We need one pin for the three pivots of a snow plough: two hinges of the push frame and the swivel of the blade. It is pushed in from one side and must never seize.

Zero is the outer face of the first plate. At the swivel, 6 mm plates with 16 mm reamed holes lie at 0 to 6 and 64 to 70 mm; at the hinges, at 0 to 6 and 57 to 63 mm. Between them run oil-filled bronze bushes of 16 mm bore, which get no grease. The swivel's bushes begin 0.5 mm from the plates and are 20 mm long. Beyond the last plate, 15 mm is free.

A 6 mm steel flag with a 12.2 mm hole lies on the zero face; it is joined to the pin for good and stops it turning. At the swivel, up to 4.3 kN can fall on one of the two plates. Slush and road salt all winter. That makes 900 a year.

Rust on the running face would ruin an oil-filled bush, and paint would scrape off inside it. So the pin is 304 stainless, turned from bar, and its shank is masked when the welded pin and flag are coated.

The shank is 15.9 mm, which gives 0.1 mm of play in 16 mm holes. At the swivel one end can carry 4.3 kN, 13.5 mm from the middle of plate to the middle of bush. That is 58 N m on 395 mm³, or 147 MPa, against a yield of about 205.

A length of 72 mm passes the swivel's last plate by 2 mm and the hinges' by 9 mm, so one length serves all three places. The tip has a 1 mm chamfer to find the bushes.

At the other end a 12 mm spigot, 5 mm long, enters the flag, and the shoulder seats against it. A 2 mm chamfer and the last 1 mm of the flag's hole make room for a plug weld that can be dressed flush.

CAD program (CadQuery, mm):

```python
"""Pivot pin. Z = 0 is the brief's zero face; the shank runs down from it, so the brief's 70 mm is Z = -70, and the spigot stands up into the flag."""

import cadquery as cq

PIN_D, PIN_PLAY, PIN_LENGTH, PIN_SPIGOT, WELD_CHAMFER = 16, 0.1, 72, (12, 5), 2

pin = (
    cq.Workplane("XY")
    .circle((PIN_D - PIN_PLAY) / 2)
    .extrude(-PIN_LENGTH)
    .faces("<Z")
    .edges()
    .chamfer(1)
    .faces(">Z")
    .workplane()
    .circle(PIN_SPIGOT[0] / 2)
    .extrude(PIN_SPIGOT[1])
    .faces(">Z")
    .edges()
    .chamfer(WELD_CHAMFER)  # the plug weld is dressed flush
)

result = pin
```
